Design a screw-driven axis's moving table. Origin: mid-length, centreline, machine bed.

- Four guide blocks, 34 wide: tops at z 32, centres x ±45.5, y ±36, M4 on 26 x 26, grease ports at y ±12.
- Ball nut, axis z 34.5: 28 body entering one end by 47, six M5 on 38 at 0, ±45, ±135 and 180° from x, grease port at x -7.5, 16.6 above axis.
- Frame slot: 96 wide, z 53.5 to 58.
- Seal band, 106 wide, under a 110 x 1.5 cover at z 75.
- Band rollers, 10 x 30, both ends: x ±24, z 64.5, on 4 mm shafts.
- End caps: M5 at x ±60, z 70.3.
- Switch magnets, 6 x 3, both flanks, z 47.5.
- Fixture: four M8, 122 x 119 along travel; two 6 mm dowels 122 apart.

Load 85 kg, thrust 1,070 N, end stop 10 kN. Grease from one side. 3,000 yearly.

The main shape runs lengthwise, so I use a 6063-T6 extrusion, 154 mm long and 134 wide. The die forms the band's channel, the cover's grooves and a 93 mm neck that clears the frame's slot by 1.5 mm a side.

The block seats are milled first and are the datum for the rest. Shoulders 5.5 mm high locate the blocks. Their inner screws go in from the channel's floor. The outer ones sit on a 4 mm foot at each side, and a key reaches them through 4.5 mm holes in the load strips.

The nut's bore is 28.6 mm, so the nut can centre itself on the screw before its flange is tightened.

Five 3.3 mm galleries start on one flank and meet risers to the blocks and the nut. That is also the tapping size for M4 nipples. Recesses 0.75 mm deep hold an O-ring round each port. The M8 threads are 12 mm deep.

The model, in CadQuery:

```python
"""Table."""

import math
import cadquery as cq

TABLE_L = 154
AXIS_Z = 34.5  # screw and motor
PITCH = {2: 0.4, 3: 0.5, 4: 0.7, 5: 0.8, 6: 1, 8: 1.25}
CLEAR = {2: 2.4, 3: 3.4, 4: 4.5, 5: 5.5, 6: 6.6}
REAM_STOCK, REAM_ROOM = 0.2, 1  # a reamed hole is drilled so much narrower and deeper
RAIL_X = 45.5
RAIL_Z = 8
BLOCK_H = 24
BLOCK_W = 34
BLOCK_PITCH = 26
BLOCK_Y = 36  # from the table's middle
BLOCK_TOP = RAIL_Z + BLOCK_H
BLOCK_EDGE_X, BLOCK_EDGE_Z = RAIL_X - BLOCK_W / 2, BLOCK_TOP - 5.5  # the table's shoulders, which the blocks lie against
BLOCK_PORT_Y = 24
BLOCK_HOLE_YS = sorted(s * BLOCK_Y + t * BLOCK_PITCH / 2 for s in (1, -1) for t in (1, -1))
LIP_X = 48
DOWEL_FLOAT = 1  # the second dowel of a pair stands in a slot that is so much longer, and points at the first
PIN_D = 6
PIN_DEEP = 5
NUT_D, NUT_L = 28, 57
NUT_FLANGE_T = 10
NUT_PCD = 38
NUT_BOLTS = [(NUT_PCD / 2 * math.cos(math.radians(a)), NUT_PCD / 2 * math.sin(math.radians(a))) for a in (0, 45, 135, 180, 225, 315)]
NUT_SEAT_D = NUT_D + 0.6  # the nut centres itself on the screw before its flange is bolted
NUT_PORT_X, NUT_PORT_Z = -7.5, 16.6  # its grease port, in the flange's seat, from the axis
SCREW_ROOM_D = 19  # where the screw passes through a piece
LEAD_IN = 0.5  # chamfer of a machined seat
TABLE_X = 67
TABLE_Z = 78
WING_Z = 61
CHANNEL_X = 54
CHANNEL_Z = 68.5  # floor under the band
LID_T, LID_Z = 1.5, 75
LID_GROOVE, LID_PLAY = 1.3, 0.4
FOOT_X, FOOT_T = RAIL_X + BLOCK_W / 2, 4  # under the blocks' outer screws
KEEL_Z = 14  # under the nut
TABLE_SECTION = [
    (16, KEEL_Z, 3), (BLOCK_EDGE_X, BLOCK_EDGE_Z), (BLOCK_EDGE_X, BLOCK_TOP), (FOOT_X, BLOCK_TOP), (FOOT_X, BLOCK_TOP + FOOT_T, 0.5), (CHANNEL_X, BLOCK_TOP + FOOT_T, 0.5),
    (CHANNEL_X, 52, 1), (LIP_X - 1.5, 52, 1), (LIP_X - 1.5, WING_Z, 1), (TABLE_X, WING_Z, 0.5), (TABLE_X, TABLE_Z - 0.5), (TABLE_X - 0.5, TABLE_Z),
    (CHANNEL_X, TABLE_Z), (CHANNEL_X, CHANNEL_Z, 0.5),
]
LOAD_HOLE_X, LOAD_HOLE_Y, LOAD_THREAD, LOAD_CORE_D = 61, 59.5, 12, 6.8  # M8
INNER_X, OUTER_X = RAIL_X - BLOCK_PITCH / 2, RAIL_X + BLOCK_PITCH / 2  # the blocks' screws
INNER_SINK_D, INNER_SEAT_Z = 8, BLOCK_TOP + 16
NUT_SEAT, NUT_THREAD = NUT_L - NUT_FLANGE_T + 1, 12
MAGNET_T = 3
MAGNET_Z = 47.5
MAGNET_HOLE_D = 6.1
GREASE_D, GREASE_Z, GREASE_PAST = 3.3, 65, 0.5  # two drillings run so far past their crossing
NIPPLE_THREAD = 6
O_RING_D = 6
O_RING_SEAT = 0.75
NEAR_GALLERY_Y, FAR_GALLERY_Y, NUT_GALLERY_Y = 8, 16, -40
RISER_X = 41.5  # the blocks' risers lean inward, past the table's neck
GREASE_WAYS = [((s * RAIL_X, t * (BLOCK_Y - BLOCK_PORT_Y), BLOCK_TOP + O_RING_SEAT), (s * RISER_X, t * y, GREASE_Z)) for s, y in ((1, NEAR_GALLERY_Y), (-1, FAR_GALLERY_Y)) for t in (-1, 1)]
GREASE_WAYS += [((NUT_PORT_X, O_RING_SEAT - TABLE_L / 2, AXIS_Z + NUT_PORT_Z), (NUT_PORT_X, NUT_GALLERY_Y, GREASE_Z))]
ROLLER_L = 30
ROLLER_X = 24
ROLLER_Z = 64.5
ROLLER_BORE = 4
ROLLER_SHAFT_L = 113
SHAFT_SLOT_L = ROLLER_SHAFT_L + ROLLER_BORE + 0.2  # as wide and deep as the rollers' bore
POCKET_W, POCKET_DEEP, POCKET_Z, POCKET_R = ROLLER_L + 0.6, 8, 56, 3.5  # for a roller
CAP_SCREW_X = 60
CAP_SCREW_Z = 70.3
CAP_THREAD = 9.2


def turned(points):
    """A solid of revolution about z, from its half section."""
    return cq.Workplane("XZ").polyline(points).close().revolve(360, (0, 0, 0), (0, 1, 0))


def seat(d, depth):
    """A machined bore from z = 0 down, with its lead-in."""
    return turned([(0, 0), (0, -depth), (d / 2, -depth), (d / 2, -LEAD_IN), (d / 2 + LEAD_IN, 0)])


def drilled(d, depth, point=140):
    """A blind hole from z = 0 down, with the drill's point."""
    return turned([(0, 0), (0, -depth - d / 2 / math.tan(math.radians(point / 2))), (d / 2, -depth), (d / 2, 0)])


def reamed(d, depth):
    """A blind dowel hole from z = 0 down, drilled deeper than it is reamed."""
    return drilled(round(d) - REAM_STOCK, depth + REAM_ROOM).union(cq.Workplane("XY").circle(d / 2).extrude(-depth))


def tapped(d, depth):
    """A blind thread from z = 0 down, drilled three pitches deeper."""
    return drilled(d - PITCH[d], depth + 3 * PITCH[d]).union(cq.Workplane("XY").circle(d / 2).extrude(-depth))


def placed(tool, plane, origin, points=((0, 0),)):
    """The tool at each point of a plane, sunk against the plane's normal."""
    shape = tool.val()
    return cq.Workplane(plane, origin=origin).pushPoints(list(points)).eachpoint(lambda loc: shape.moved(loc), True)


def passage(start, end):
    """A grease way, drilled from one point until it has crossed another."""
    way = cq.Vector(*start) - cq.Vector(*end)
    mouth = cq.Plane(cq.Vector(*start) + way.normalized() * O_RING_SEAT, None, way)
    return drilled(GREASE_D, O_RING_SEAT + way.Length + GREASE_PAST, point=118).val().moved(mouth.location)


end = TABLE_L / 2
half = [c[:2] for c in TABLE_SECTION]
table = (
    cq.Workplane("XZ", origin=(0, end, 0))
    .polyline(half + [(-x, z) for x, z in reversed(half)])
    .close()
    .extrude(TABLE_L)
)
for radius in (3, 1, 0.5):
    corners = [c[:2] for c in TABLE_SECTION if c[2:] == (radius,)]
    table = (
        table.edges("|Y")
        .filter(lambda e: any(math.hypot(abs(e.Center().x) - x, e.Center().z - z) < 0.01 for x, z in corners))
        .fillet(radius)
    )
table = table.cut(
    cq.Workplane("XZ", origin=(0, end, LID_Z + (LID_T + LID_PLAY) / 2))
    .rect(2 * (CHANNEL_X + LID_GROOVE), LID_T + LID_PLAY)
    .extrude(TABLE_L)
)
table = table.cut(cq.Workplane("XZ", origin=(0, end, AXIS_Z)).circle(SCREW_ROOM_D / 2).extrude(TABLE_L))

table = table.cut(placed(seat(NUT_SEAT_D, NUT_SEAT), "XZ", (0, -end, AXIS_Z)))  # nut housing 16
table = table.cut(placed(tapped(5, NUT_THREAD), "XZ", (0, -end, AXIS_Z), NUT_BOLTS))

top = cq.Workplane("XY", origin=(0, 0, TABLE_Z))
table = (
    table.copyWorkplane(top)
    .rarray(2 * LOAD_HOLE_X, 2 * LOAD_HOLE_Y, 2, 2)
    .cboreHole(LOAD_CORE_D, 8, LOAD_THREAD, TABLE_Z - WING_Z)
)
table = table.cut(placed(reamed(PIN_D, PIN_DEEP), "XY", (LOAD_HOLE_X, 0, TABLE_Z)))
table = table.cut(
    cq.Workplane("XY", origin=(-LOAD_HOLE_X, 0, TABLE_Z)).slot2D(PIN_D + DOWEL_FLOAT, PIN_D).extrude(-PIN_DEEP)
)
table = (
    table.faces(">Z")
    .edges()
    .filter(lambda e: abs(e.Center().y) < PIN_D and e.Length() < TABLE_L / 2)
    .chamfer(LEAD_IN)  # of the dowel hole and slot
)

table = (
    table.copyWorkplane(top)
    .pushPoints([(s * OUTER_X, y) for s in (1, -1) for y in BLOCK_HOLE_YS])  # the key passes through the strip
    .hole(CLEAR[4])
)
table = (
    table.copyWorkplane(cq.Workplane("XY", origin=(0, 0, CHANNEL_Z)))
    .pushPoints([(s * INNER_X, y) for s in (1, -1) for y in BLOCK_HOLE_YS])
    .cboreHole(CLEAR[4], INNER_SINK_D, CHANNEL_Z - INNER_SEAT_Z)
)

# the roller shaft's slot
shaft_slot = cq.Workplane("XZ", origin=(0, -end, ROLLER_Z)).slot2D(SHAFT_SLOT_L, ROLLER_BORE).extrude(-ROLLER_BORE)
# the rollers' pockets
pockets = (
    cq.Workplane("XZ", origin=(0, -end, CHANNEL_Z))
    .pushPoints([(s * ROLLER_X, 0) for s in (1, -1)])
    .rect(POCKET_W, 2 * (CHANNEL_Z - POCKET_Z))
    .extrude(-POCKET_DEEP)
    .edges("|Y")
    .fillet(POCKET_R)
)
cap_screws = placed(tapped(5, CAP_THREAD), "XZ", (0, -end, CAP_SCREW_Z), [(s * CAP_SCREW_X, 0) for s in (1, -1)])
magnet = placed(drilled(MAGNET_HOLE_D, MAGNET_T), "YZ", (CHANNEL_X, 0, MAGNET_Z))
for turn in (0, 180):
    for tool in (shaft_slot, pockets, cap_screws, magnet):
        table = table.cut(tool.rotate((0, 0, 0), (0, 0, 1), turn))

for port, knee in GREASE_WAYS:
    table = table.cut(passage((-TABLE_X, *knee[1:]), knee)).cut(passage(port, knee))
table = table.cut(
    cq.Workplane("YZ", origin=(-TABLE_X, 0, 0))
    .pushPoints([knee[1:] for _, knee in GREASE_WAYS])
    .circle(4 / 2)
    .extrude(NIPPLE_THREAD)
)
table = table.cut(
    cq.Workplane("XY", origin=(0, 0, BLOCK_TOP))
    .pushPoints([port[:2] for port, _ in GREASE_WAYS[:4]])
    .circle(O_RING_D / 2)
    .extrude(O_RING_SEAT)
)
table = table.cut(
    cq.Workplane("XZ", origin=(NUT_PORT_X, -end, AXIS_Z + NUT_PORT_Z)).circle(O_RING_D / 2).extrude(-O_RING_SEAT)
)

result = table
```
